A buffing spindle of 13.5 kg floats 12.5 mm either way on this plate, driven with up to 480 N. From the middle between the rails, at mid-stroke (x across, z along the travel), it rests on four rail blocks at (±42, ±58), each with M3 threads at ±12.5 by ±10 mm. A drive lug hangs below with M6 threads at (±14, −51.5), and the spindle's shelf stands on top with M6 threads at x −26 and 56, z −8 and 28. The tray underneath is 130 mm wide and 204 mm long over its end plates, with 5 mm rims that end 0.5 mm below the blocks' tops; a wall stands at x −65. Sanding dust falls on it all day, and the plate should keep it off the rails. 150 a year.

The plate joins three sets of screws and is also the lid of the rails. I mill it from 12 mm 6061-T6 plate on both sides, and it adds only about 1 kg to the moving mass.

As a lid it must cover the tray at both ends of the stroke. At 232 mm long it still overlaps by 116 − 12.5 − 102 = 1.5 mm. It is 130.5 mm wide, clears the wall by 1.5 mm, and leaves the 0.5 mm gap over the rims through which purge air can blow outward.

The screws of the blocks and the lug go in from above, in counterbores 5 and 6.5 mm deep. Those of the shelf go in from below, also sunk 6.5 mm, so no head reaches down to the rails. The shelf must therefore be fitted before the plate goes onto its blocks.

CAD program (FreeCAD, mm):

```python
"""Carriage. The middle between the rails is at x = 85, mid-stroke at z = 0; the plate lies on its blocks at y = 30, with +y up."""

import FreeCAD as App
import Part
from FreeCAD import Vector

WAYS = {"+Y": Vector(0, 1, 0), "-Y": Vector(0, -1, 0)}
CLEARANCE = {3: 3.4, 4: 4.5, 5: 5.5, 6: 6.6, 8: 9, 10: 11, 12: 13.5, 16: 17.5, 20: 22}
COUNTERBORE = {3: 6.5, 4: 8, 5: 10, 6: 11, 8: 15, 10: 18, 12: 20, 16: 26, 20: 36}


def corners(u, v, middle=(0, 0)):
    return [(middle[0] + a * u, middle[1] + b * v) for a, b in ((1, -1), (1, 1), (-1, 1), (-1, -1))]


def counterbored(side, level, m, seat, depth, points):
    """A screw's hole, with a flat seat for its head so far down."""
    tools = []
    for x, z in points:
        mouth = Vector(x, level, z)
        head = Part.makeCylinder(COUNTERBORE[m] / 2, seat, mouth, WAYS[side] * -1)
        shank = Part.makeCylinder(CLEARANCE[m] / 2, depth, mouth, WAYS[side] * -1)
        tools.append(head.fuse(shank))
    return tools


TOOL_PLATE_T = 20
TRAY_FRONT = 150
TRAY_TOP = 14
TRAY_END = 100
TRAY_WALL = 24
TRAY_X = (TOOL_PLATE_T + TRAY_FRONT) / 2
CYLINDER_STROKE = 30
CYLINDER_LONG = 74
CELL_AT = TRAY_END - TRAY_WALL - CYLINDER_LONG - 7 - CYLINDER_STROKE / 2
CELL_LONG = 24
LUG_T = 15
LUG_AT = CELL_AT - CELL_LONG
RAIL_X = (TRAY_X - 42, TRAY_X + 42)
RAIL_H = 16
BLOCK_Z = (-58, 58)
BLOCK_HOLES = (12.5, 10)
CARRIAGE_AT, CARRIAGE_T, CARRIAGE_END = TRAY_TOP + RAIL_H, 12, 116
BLOCK_SCREWS = [p for x in RAIL_X for z in BLOCK_Z for p in corners(*BLOCK_HOLES, (x, z))]
LUG_SCREWS = [(TRAY_X + way * 14, LUG_AT - LUG_T / 2) for way in (-1, 1)]
SPINDLE_AT = (100, 110)
SQUARE_FROM = 38
SHELF_T = 20
SHELF_LONG = 56
SHELF_SCREWS = corners(41, (SHELF_LONG - SHELF_T) / 2, (SPINDLE_AT[0], SQUARE_FROM - SHELF_LONG / 2))

top = CARRIAGE_AT + CARRIAGE_T
left, right = TOOL_PLATE_T + 1.5, TRAY_FRONT + 2
plate = Part.makeBox(right - left, CARRIAGE_T, 2 * CARRIAGE_END, Vector(left, CARRIAGE_AT, -CARRIAGE_END))
plate = plate.makeFillet(3, [e for e in plate.Edges if e.BoundBox.YLength > CARRIAGE_T / 2])

holes = counterbored("+Y", top, 3, 5, CARRIAGE_T + 1, BLOCK_SCREWS)  # rail blocks
holes += counterbored("+Y", top, 6, 6.5, CARRIAGE_T + 1, LUG_SCREWS)  # drive lug
holes += counterbored("-Y", CARRIAGE_AT, 6, 6.5, CARRIAGE_T + 1, SHELF_SCREWS)  # shelf

result = plate.cut(holes).removeSplitter()
Part.show(result)
```
